Each driven wheel of the robot hangs on a swinging arm that is also its gearbox. Design the left arm, 500,000 a year.

Places are (forward of the axle, above the floor) in mm; depth counts outboard from the motor's face.

- Motor: axis (61.7, 30), 10 mm boss, two M2.5 holes 16 apart. The arm swings down 28 degrees about this axis, on the motor's can and a pin in the cover.
- Axle: (0, 36), in a bronze bush 8 x 12 x 8 from depth 2 to -6. The wheel, 72 across, starts at -1; its web is at -11.5, and its hub reaches out to -6.4.
- Gears: radius 14.8 at (43.8, 31.7) and 17.3 at (23.9, 38.4), on 3 mm pins with a knurled inboard end; 19.8 on the axle. They end at depth 12.3.
- Spring: pulls back with 17 N at (62, 67), depth 8.5.
- A separate cover closes the outboard side from depth 12.7 and holds the axle's other end at 11.

The tyre carries 20 N, and the wheel takes up to 0.65 N m. Dust and hair are everywhere.

Gears among dust want a closed box, so the arm is an open case that the cover shuts. I mould it in acetal, which is tough, holds its size and tolerates grease.

The outline is a belt round the gears. The floor is 2 mm thick, the walls are 1.9 mm at the floor and 1.6 mm at the rim, and the teeth clear the walls by about 0.8 mm or more. The motor screws to the floor's inboard face, centred by its boss. The gear pins press into the floor, in 6 mm pads that stand 0.3 mm proud.

The bush presses into a sleeve that reaches inboard into the wheel, close to the load. The tyre's 20 N at depth -8.5 puts 30 N on the bush (20 x 19.5/13). With traction and tooth load it is 57 N at most, or 0.9 MPa.

A horn rises to the spring. Its 5 mm peg is also a screw boss, so the cover holds its free end. Two more bosses take the cover's other screws. One stands inside the case between the gears, which keeps the underside high.

The model, in CadQuery:

```python
"""Left arm. Drawn as the right one, with x forward of the axle, y up from the floor and z outboard from the motor's face, then mirrored: in the result, heights run along -y."""

import math
import cadquery as cq

THIN = 2.0  # small housings and ribs that carry load
DRAFT = 1.0
DEEP_DRAFT = 0.6  # tall hidden walls
THIN_COVE = 0.9
SMALL_PILOT = 1.75
SMALL_BOSS = 4.6
PIN_D = 3
MOTOR_PINION = (0.6, 12, 0.3)
FIRST_WHEEL = (0.6, 48, -0.3)
SECOND_PINION, SECOND_WHEEL = (0.7, 12, 0.3), (0.7, 48, -0.3)
THIRD_PINION, AXLE_WHEEL = (0.8, 12, 0.3), (0.8, 48, -0.3)
CASE_FLOOR = 2
CASE_TOP = 12.7
LOW_GEARS = (2.4, 7.9)
CAN_BOSS = 10
CAN_SCREWS = 8
WHEEL_D = 72
AXLE = (0, WHEEL_D / 2)
ARM_PIVOT = (61.7, 30)
HORN, HORN_R, HORN_PEG = (62, 67), 4, 5
BUSH = (8, 12, 8)


def polar(r, angle, about=(0, 0)):
    return about[0] + r * math.cos(math.radians(angle)), about[1] + r * math.sin(math.radians(angle))


def slope(height, draft=DRAFT):
    return height * math.tan(math.radians(draft))


def meet(a, ra, b, rb, side=1):
    """The point ra from a and rb from b, on the left (1) or right (-1) of the line from a to b."""
    d = math.dist(a, b)
    return polar(ra, bearing(a, b) + side * math.degrees(math.acos((ra * ra + d * d - rb * rb) / (2 * ra * d))), a)


def bearing(a, b):
    return math.degrees(math.atan2(b[1] - a[1], b[0] - a[0]))


def belt(z, *circles):
    """The outline, at height z, of a belt round circles (x, y, r), which are listed counter-clockwise."""
    pairs = list(zip(circles, circles[1:] + circles[:1]))
    ways = [bearing(a, b) - math.degrees(math.acos((a[2] - b[2]) / math.dist(a[:2], b[:2]))) for a, b in pairs]
    outline = cq.Workplane("XY", origin=(0, 0, z)).moveTo(*polar(circles[0][2], ways[0], circles[0]))
    for (a, b), way, onward in zip(pairs, ways, ways[1:] + ways[:1]):
        turn = (onward - way) % 360
        outline = outline.lineTo(*polar(b[2], way, b)).threePointArc(
            polar(b[2], way + turn / 2, b), polar(b[2], onward, b)
        )
    return outline.close()


def bosses(body, places, d, root, tip):
    """d is the diameter at the tip."""
    height = abs(tip - root)
    for x, y in places:
        boss = cq.Solid.makeCone(
            d / 2 + slope(height), d / 2, height, cq.Vector(x, y, root), cq.Vector(0, 0, tip - root)
        )
        body = body.union(cq.Workplane(obj=boss))
    return body


def pilots(body, places, d, mouth, floor):
    """Cored holes with a lead-in, for thread-forming screws and pins."""
    profile = [(0, mouth), (d / 2 + 0.3, mouth), (d / 2, mouth - 0.3), (d / 2, floor), (0, floor)]
    for x, y in places:
        body = body.cut(
            cq.Workplane("XZ", origin=(x, y, 0)).polyline(profile).close().revolve(360, (0, 0), (0, 1))
        )
    return body


def pitch_r(gear):
    return gear[0] * gear[1] / 2


def centres(a, b):
    return pitch_r(a) + pitch_r(b)


FIRST_AT = polar(centres(MOTOR_PINION, FIRST_WHEEL), bearing(ARM_PIVOT, AXLE), ARM_PIVOT)
SECOND_AT = meet(FIRST_AT, centres(SECOND_PINION, SECOND_WHEEL), AXLE, centres(THIRD_PINION, AXLE_WHEEL), -1)
ARM_MOTOR_TURN = bearing(ARM_PIVOT, AXLE) - 90
ARM_MOTOR_SCREWS = [polar(s * CAN_SCREWS, ARM_MOTOR_TURN, ARM_PIVOT) for s in (1, -1)]
ARM_LOBES = [(*AXLE, 22.8), (*FIRST_AT, 18), (*ARM_PIVOT, 13.3), (*SECOND_AT, 21)]
INNER_SCREW = polar(24, -58, AXLE)  # its boss stands inside the case, between the gears, which keeps the arm's underside high
ARM_SCREWS = [HORN, polar(24, 150, AXLE), INNER_SCREW]


def lobes(z, grow):
    return belt(z, *[(x, y, r + grow) for x, y, r in ARM_LOBES])


def make_right_arm():
    # An open case whose floor carries the motor and the gears' pins
    arm = lobes(CASE_FLOOR, 0).extrude(-CASE_FLOOR, taper=DRAFT)
    arm = arm.union(
        belt(CASE_FLOOR, (HORN[0] - 2, 42, 8), (*HORN, HORN_R)).extrude(-CASE_FLOOR, taper=DRAFT)
    )
    arm = bosses(arm, ARM_SCREWS[1:], SMALL_BOSS + 1 - 2 * slope(CASE_FLOOR), CASE_FLOOR, 0)
    arm = arm.union(lobes(CASE_FLOOR, -0.2).extrude(CASE_TOP - CASE_FLOOR, taper=DRAFT))
    arm = bosses(arm, ARM_SCREWS[:2], HORN_PEG, CASE_FLOOR, CASE_TOP)
    pocket = (
        lobes(CASE_TOP, -THIN)
        .extrude(CASE_FLOOR - CASE_TOP, taper=DEEP_DRAFT)
        .faces("<Z")
        .edges()
        .fillet(THIN_COVE)
    )
    arm = arm.cut(pocket)

    pins = [FIRST_AT, SECOND_AT]
    arm = bosses(arm, pins, PIN_D + 3, 1, LOW_GEARS[0] - 0.1)
    arm = pilots(arm, pins, PIN_D, LOW_GEARS[0] - 0.1, 0)
    arm = arm.cut(
        cq.Workplane("XY")
        .pushPoints([ARM_PIVOT])
        .circle((CAN_BOSS + 0.1) / 2)
        .pushPoints(ARM_MOTOR_SCREWS)
        .circle(2.8 / 2)
        .extrude(CASE_FLOOR)
    )

    arm = bosses(arm, [INNER_SCREW], HORN_PEG, CASE_FLOOR, CASE_TOP)
    arm = pilots(arm, ARM_SCREWS, SMALL_PILOT, CASE_TOP, CASE_TOP - 9)

    # The axle's bush
    arm = bosses(arm, [AXLE], BUSH[1] + 4, 1, CASE_FLOOR - BUSH[2])
    x, y = AXLE
    arm = arm.edges(
        cq.selectors.BoxSelector((x - 9, y - 9, -0.1), (x + 9, y + 9, 0.1), boundingbox=True)
    ).fillet(THIN_COVE)
    return pilots(arm, [AXLE], BUSH[1] - 0.09, CASE_FLOOR, CASE_FLOOR - BUSH[2])


part = make_right_arm()

result = part.mirror("XZ")
```
